When a robot's welded water main has been drawn up to its upper flange, a gap is left under its rear foot. Fill it. The gap is 5 mm nominally and differs from robot to robot.

Above is the main's stainless foot; below is the painted steel top of the rear bumper. Measured back from a line 1 mm ahead of the bumper, the foot is flat from 34 to 90 mm. Two M10 screws clamp the stack, 60 mm back and 100 mm to each side of the centreline. Both foot and bumper have slots there, so the screws settle where the main wants them.

Hoses tug at the main while the robot drives, and the place is always wet. One a robot, 40 a year.

The gap is known only at assembly, so this has to be a flat plate that can be cut from whatever thickness fits. I draw it at 5 mm and have it cut by laser from 304, the same metal as the foot above, since paint on a clamped shim would wear through.

It is 50 mm deep and lies from 35 to 85 mm back, within the flat of the foot and clear of the bend. At 280 mm long it reaches 40 mm past each screw, so that the foot stands on a broad base when a hose pulls sideways.

The two holes are round, 11 mm. The slots above and below already give the screws their freedom, and the shim simply follows them. Round holes also leave the most metal under the screws.

CAD program (CadQuery, mm):

```python
"""Saddle shim. Goes in last, when the main has been drawn up to its upper flange; its thickness is chosen to suit.
x runs back from the line 1 mm ahead of the bumper, z up from the bumper's top."""

import cadquery as cq

PLATE = 5
CLEAR = {3: 3.4, 4: 4.5, 5: 5.5, 6: 6.6, 8: 9, 10: 11, 12: 13.5, 16: 18, 20: 22}
TAIL_BUMPER = (120, -76, 30)  # how far back the rear bumper reaches from that line; the heights of its underside and top are not used here
INLET_PITCH = 200


def row(count, pitch, middle=0):
    return [middle + pitch * (k - (count - 1) / 2) for k in range(count)]


def grid(xs, ys):
    return [(x, y) for x in xs for y in ys]


SADDLE_SPOTS = grid([TAIL_BUMPER[0] / 2], row(2, INLET_PITCH))

result = (
    cq.Workplane("XY")
    .center(SADDLE_SPOTS[0][0], 0)
    .rect(50, INLET_PITCH + 80)
    .extrude(PLATE)
    .edges("|Z")
    .fillet(5)
    .faces(">Z")
    .workplane(origin=(0, 0, PLATE))
    .pushPoints(SADDLE_SPOTS)
    .hole(CLEAR[10])
)
```
